Between a ball nut and the moving table of a small router sits this carriage block, which passes on 3,250 N of thrust either way; the table's own rails take side loads. The nut's flange bears on one end face, the datum, and its 28 g6 barrel reaches 35 mm in, with a 24 mm wiper to 36.5 mm. The flange has six screw holes on a 38 mm circle, at 0, 45, 135, 180, 225 and 315° from the horizontal; only two M5 screws are fitted, at 135 and 315°, and enter by 10 mm. The table lies 20 mm above the axis and is held by four M5 screws, 40 mm apart across and 8 and 32 mm from the datum; the frame is 25 mm below the axis. The block travels with the table, so mass counts, and its length is lost from the stroke. Output: 60,000 a year.

A constant section suits the job, so I saw the block from a hollow 6061 extrusion and machine only the ends, bore, table face and threads. Aluminium weighs about 0.14 kg here, where steel would weigh 0.41 kg.

It is 40 mm long: enough to cover the barrel and the wiper's rim and to hold both rows of table screws, and no more, because length costs stroke. The section is 52 by 40 mm, with 6 mm above the 28 H7 bore and 5 mm of air over the frame. The lower edges are bevelled by 10 mm.

Threads in aluminium need depth. The six end holes have 12 mm of thread, so the flange screws engage by 10 mm, twice their diameter. The table holes have 10 mm and stand beside the bore, with 5 mm of wall to it, so they can go deeper than the 6 mm above it.

The part in OpenSCAD (millimetres):

```openscad
// Nut housing. The face for the nut's flange lies at z = 0.

$fn = 96;

EDGE = 0.5; // chamfers and lead-ins
SMALL_EDGE = 0.3;
M5 = [5, 0.8];
DRILL_POINT = 140;
BARREL_D = 28;
BOLT_CIRCLE_R = 19;
BOLT_ANGLES = [0, 45, 135, 180, 225, 315];
HOUSING_W = 52;
HOUSING_H = 40;
HOUSING_L = 40;
HOUSING_BEVEL = 10;
TABLE_HOLES = [40, 24];
TABLE_THREAD_L = 10;
TABLE_DRILL_L = 13;
END_THREAD_L = 12;
END_DRILL_L = 15;
eps = 0.01;

// A blind tapped hole down from z = 0, with its countersink and the drill's point.
module tapped_hole(thread, thread_l, drill_l) {
    r = thread[0] / 2;
    core = (thread[0] - thread[1]) / 2;
    point = core / tan(DRILL_POINT / 2);
    rotate_extrude()
        polygon([
            [0, eps], [r + SMALL_EDGE, eps], [r + SMALL_EDGE, 0],
            [r, -SMALL_EDGE], [r, -thread_l], [core, -thread_l],
            [core, -drill_l], [0, -drill_l - point]
        ]);
}

// A hole up from z = 0, chamfered at both mouths.
module through_hole(d, length, edge) {
    r = d / 2;
    rotate_extrude()
        polygon([
            [0, -eps], [r + edge, -eps], [r + edge, 0], [r, edge],
            [r, length - edge], [r + edge, length],
            [r + edge, length + eps], [0, length + eps]
        ]);
}

module housing_outline() {
    w = HOUSING_W / 2;
    h = HOUSING_H / 2;
    polygon([
        [-w, h - EDGE], [EDGE - w, h], [w - EDGE, h], [w, h - EDGE],
        [w, HOUSING_BEVEL - h], [w - HOUSING_BEVEL, -h],
        [HOUSING_BEVEL - w, -h], [-w, HOUSING_BEVEL - h]
    ]);
}

// The block, chamfered around both ends.
module housing_body() {
    hull() {
        linear_extrude(HOUSING_L)
            offset(delta = -EDGE)
                housing_outline();
        translate([0, 0, EDGE])
            linear_extrude(HOUSING_L - 2 * EDGE)
                housing_outline();
    }
}

difference() {
    housing_body();

    through_hole(BARREL_D, HOUSING_L, EDGE); // 28 H7 for a DIN 69051 nut

    for (a = BOLT_ANGLES)
        rotate(a)
            translate([BOLT_CIRCLE_R, 0, 0])
                rotate([180, 0, 0])
                    tapped_hole(M5, END_THREAD_L, END_DRILL_L);

    translate([0, HOUSING_H / 2, HOUSING_L / 2])
        rotate([-90, 0, 0])
            for (x = [-1, 1], y = [-1, 1])
                translate([x * TABLE_HOLES[0] / 2, y * TABLE_HOLES[1] / 2, 0])
                    tapped_hole(M5, TABLE_THREAD_L, TABLE_DRILL_L);
}
```
